- Leads 1,250 A out through the wall of a cast-resin breaker pole, from a flexible copper link inside to a contact arm outside.
- Datum: x outward from the pole's axis, z from the terminal's own axis (mm).
- Resin: cast round the terminal, ending at x 162. Below z -17 the hollow inside the pole has its wall at x 66.7.
- Link: 60 wide and 12 thick, its upper face at z -17, ending at x 55. It has two 9 mm holes at x 45, 13 to each side.
- The link's other end moves 20 up and down and reaches x 20.
- Arm: a copper tube, 45 outside and 33 inside, that butts at x 162 and must be centred. An M16 stud through it clamps it and reaches in to x 135.
- Racking pushes and pulls the arm with 250 N.
- 40.5 kV, 185 kV impulse, natural cooling.
- 1,800 a year.

A round copper bar suits both ends: the tube butts on its face, and a milled flat takes the link. It is turned from 55 mm ETP copper, milled, tapped and silver-plated for low joint resistance.

- **Section:** 55 mm gives 2,376 mm², or 0.5 A/mm² where the bar is solid, so it also carries heat out to the arm.
- **Pilot:** 32.8 mm across and 8 mm long, it centres the 33 mm tube.
- **Threads:** M16, 38 mm deep, so the stud does not bottom. Two M8 threads, 18 mm deep, hold the link.
- **Flat:** at z -17, from x 28 to 71. The link bears on about 1,000 mm², or 1.3 A/mm².
- **Step:** the flat runs 4.3 mm into the resin. Resin in front of its step keeps the bar from turning and from being pushed in.
- **Inner end:** at x 28 it clears the moving link by 8 mm. Its edge is rounded 5 mm, because a sharp one would concentrate the field.

CAD program (CadQuery, mm):

```python
"""Lower terminal."""

import math
import cadquery as cq

TERMINAL_X = 162
ARM_BORE = 33
ARM_PILOT = (ARM_BORE - 0.2, 8)
CAVITY_R = (71, 66)
TERMINAL_D = 55
TERMINAL_FLAT = 17
TONGUE_X = 28
TERMINAL_END = TERMINAL_X + ARM_PILOT[1]
TERMINAL_THREAD = 38
LINK_SCREWS = [(45, -13), (45, 13)]
PITCH, CORE_DEEPER = {3: 0.5, 4: 0.7, 5: 0.8, 6: 1, 8: 1.25, 10: 1.5, 12: 1.75, 16: 2}, 3  # blind holes are drilled three pitches deeper


def core_size(d):
    return round(d - PITCH[d], 1)


def tap(d, places, plane, depth):
    """A thread to a depth, with its core hole running on."""
    core_depth = depth + math.copysign(CORE_DEEPER * PITCH[d], depth)
    thread = plane.pushPoints(places).circle(d / 2).extrude(depth)
    core = plane.pushPoints(places).circle(core_size(d) / 2).extrude(core_depth, combine=False)
    return thread.union(core)


def terminal_blank(start, flat_end):
    r, pilot = TERMINAL_D / 2, ARM_PILOT[0] / 2
    bar = (
        cq.Workplane("XY")
        .moveTo(start, 0)
        .lineTo(start, r - 5)
        .tangentArcPoint((start + 5, r), relative=False)
        .lineTo(TERMINAL_X, r)
        .lineTo(TERMINAL_X, pilot)
        .lineTo(TERMINAL_END - 1, pilot)
        .lineTo(TERMINAL_END, pilot - 1)
        .lineTo(TERMINAL_END, 0)
        .close()
        .revolve(360, (0, 0, 0), (1, 0, 0))
    )
    flat = cq.Workplane("XY", origin=(start, 0, -TERMINAL_D)).box(
        flat_end - start, 2 * TERMINAL_D, TERMINAL_D - TERMINAL_FLAT, centered=(False, True, False)
    )
    return bar.cut(flat)


blank = terminal_blank(TONGUE_X, CAVITY_R[0])
result = (
    blank
    .cut(tap(16, [(0, 0)], cq.Workplane("YZ", origin=(TERMINAL_END, 0, 0)), -TERMINAL_THREAD))
    .cut(tap(8, LINK_SCREWS, cq.Workplane("XY", origin=(0, 0, -TERMINAL_FLAT)), 18))
)
```
